The last joint of a robot arm drives a tool collar, and this part connects the two. Heights are in mm from the gear's output face, upward to the tool. The output is 65 across, with a 44 boss rising 5.5, sixteen M3 threads on a 59 circle (18° steps, none on the quarter points) and a slot for a 3 mm dowel at 270°. A fixed ring, 88 across, surrounds it and ends 8.5 below the face.

The collar has an 80 bore, stands at 2 below the face, and is held by four M4 × 40 screws at the quarter points of a 72 circle, whose heads seat 36.5 above the face. Cables 6 thick come up the centre and need an anchor at 90° on the 59 circle. The drive peaks at 90 N·m, and the tool bends the joint with about 9 N·m. Build 120 a year for indoor use.

Everything here is round and must share one axis, so the hub is turned from 6061, then drilled, and painted only round the outside of its 88 mm rim. Elsewhere it is masked, since paint would fill the spigot's 0.04 mm of play and creep under the screws. A 65 mm recess below centres it on the gear, and a 79.96 mm spigot above centres the collar.

The floor on the output is 6 mm thick. Sixteen M3 screws at 2.2 kN, with friction 0.15 at 29.5 mm radius, pass 156 N·m against the 90 N·m peak. The dowel only sets the angle. A 49 mm hole clears the gear's boss and the cables, and an M3 thread at 90° takes a tie mount.

The rim reaches 8 mm below the output face, which leaves a 0.5 mm running gap over the fixed ring. It also gives the M4 threads a depth of 14 mm beside the recess, where the screws engage 9.5 mm; the floor alone would offer 6.

CAD program (CadQuery, mm):

```python
"""Tool hub. z = 0 lies 12 below the gear's output face, and z points to the tool."""

import math
import cadquery as cq

CLEAR = {1.6: 1.8, 2: 2.4, 2.5: 2.9, 3: 3.4, 4: 4.5, 6: 6.6, 8: 9}
SLIP = 0.04
PRESS = 0.02
RING_W = 8
RING = 88
SPLINE = 65
TURN = 59
TURN_AT = [a for a in range(0, 360, 18) if a % 90]
BASE_FACE = 12
CLOCK_AT = (270,)
CLOCK_PIN = 3
TIE_AT = 90
FLOOR_T = 6
HUB_BAND = 10
COLLAR_CIRCLE = 72
COLLAR_AT = (0, 90, 180, 270)


def polar(circle, angles):
    """Places on a bolt circle of this diameter."""
    return [(circle / 2 * math.cos(math.radians(a)), circle / 2 * math.sin(math.radians(a))) for a in angles]


FLOOR_WAY = TURN - 10  # The hole in the floor that is screwed to a gear's output.
HUB_TOP_Z = BASE_FACE + FLOOR_T
COLLAR_BORE = 80
PILOT = (COLLAR_BORE - SLIP) / 2

hub = (
    cq.Workplane("XZ")
    .polyline([
        (SPLINE / 2, RING_W / 2),
        (RING / 2, RING_W / 2),
        (RING / 2, HUB_BAND),
        (PILOT, HUB_BAND),
        (PILOT, HUB_TOP_Z),
        (FLOOR_WAY / 2, HUB_TOP_Z),
        (FLOOR_WAY / 2, BASE_FACE),
        (SPLINE / 2, BASE_FACE),
    ])
    .close()
    .revolve(360, (0, 0, 0), (0, 1, 0))
)
hub = hub.edges(cq.selectors.RadiusNthSelector(-1)).chamfer(0.4)
hub = hub.faces("<Z").edges(cq.selectors.RadiusNthSelector(0)).chamfer(0.4)
hub = hub.faces(">Z").edges(cq.selectors.RadiusNthSelector(-1)).chamfer(0.6)
hub = hub.faces(">Z").edges(cq.selectors.RadiusNthSelector(0)).chamfer(1)

result = (
    hub.copyWorkplane(cq.Workplane("XY", origin=(0, 0, HUB_TOP_Z)))
    .pushPoints(polar(TURN, TURN_AT))
    .hole(CLEAR[3])
    .pushPoints(polar(TURN, CLOCK_AT))
    .hole(CLOCK_PIN - PRESS)
    .pushPoints(polar(TURN, [TIE_AT]))
    .hole(3)
    .pushPoints(polar(COLLAR_CIRCLE, COLLAR_AT))
    .hole(4)
)
```
